We need the end piece of a cage that holds twelve copper contact plates round a 12 kV breaker's arm. Two go into each contact, 60,000 a year.

Positions are from the contact's axis:
- The plates stand in six pairs at 60°, each pair 5.32 mm thick. Their inner edges rest on this part at radius 25.2 mm, within a 0.075 mm band, because that sets the contact's bore. Their backs are at 32.7 mm, and they lift outward by about 1.2 mm in use.
- At one end of the cage this part sits in a notch in each plate, 2.6 mm wide at its narrowest. It needs some axial play there.
- Three posts, 5 mm across with 4 mm ends, stand at radius 26 mm, midway between pairs.
- Through the middle passes a 35 mm pin at one end of the cage, or the arm's 32 mm bead at the other, up to 2 mm off centre.

Each pair presses inward with up to 100 N. The part encircles 630 A at 50 Hz and reaches 105 °C. Stay within 80 mm across.

A part that encircles 630 A must not be magnetic, so I use stainless 304. It is a flat ring, and at 60,000 a year a compound die pierces and blanks it in one stroke, which keeps slots, bore and holes concentric.

At 1.9 mm thick it has 0.7 mm of total play in the notch. Six slots, 5.7 mm wide, leave a pair 0.38 mm to slide. Their flat roots lie at 25.2 mm. The 68 mm outside lets the slot walls guide nearly the full depth of the plates, also when lifted. The slot mouths are rounded to 1 mm.

The 40 mm bore clears a centred pin by 2.5 mm all round, and one that is 2 mm off centre by 0.5 mm. It leaves 5.2 mm behind each slot root, the weakest section. There 100 N gives about 0.09 × 100 × 22.6 = 203 N·mm, or 24 MPa in bending plus 9 MPa of thrust, which is little for 304.

Three 4.1 mm holes take the posts' ends, with nearly 4 mm of metal to the bore.

The part in OpenSCAD (millimetres):

```openscad
// Support ring.

$fn = 192;

BUNDLES = 6;
BUNDLE_ANGLE = 360 / BUNDLES;
RING_D = 68;
RING_BORE = 40;
RING_T = 1.9;
ROOT_R = 25.2;  // the slot roots, on which the plates rest
SLOT_W = 5.7;
SLOT_MOUTH_R = 1;
SLOT_ROOT_R = 0.25;
POST_CIRCLE = 52;
POSTS = 3;
TENON_HOLE = 4.1;

module slotted_disc() {
    difference() {
        circle(d = RING_D);
        for (i = [0 : BUNDLES - 1])
            rotate(i * BUNDLE_ANGLE)
                translate([ROOT_R, -SLOT_W / 2])
                    square([RING_D / 2, SLOT_W]);
    }
}

module plan() {
    difference() {
        // round the slot mouths, then the slot roots
        offset(r = -SLOT_ROOT_R) offset(delta = SLOT_ROOT_R)
            offset(r = SLOT_MOUTH_R) offset(delta = -SLOT_MOUTH_R)
                slotted_disc();
        circle(d = RING_BORE);
        for (i = [0 : POSTS - 1])
            rotate(BUNDLE_ANGLE / 2 + i * 360 / POSTS)
                translate([POST_CIRCLE / 2, 0])
                    circle(d = TENON_HOLE);
    }
}

linear_extrude(height = RING_T)
    plan();
```
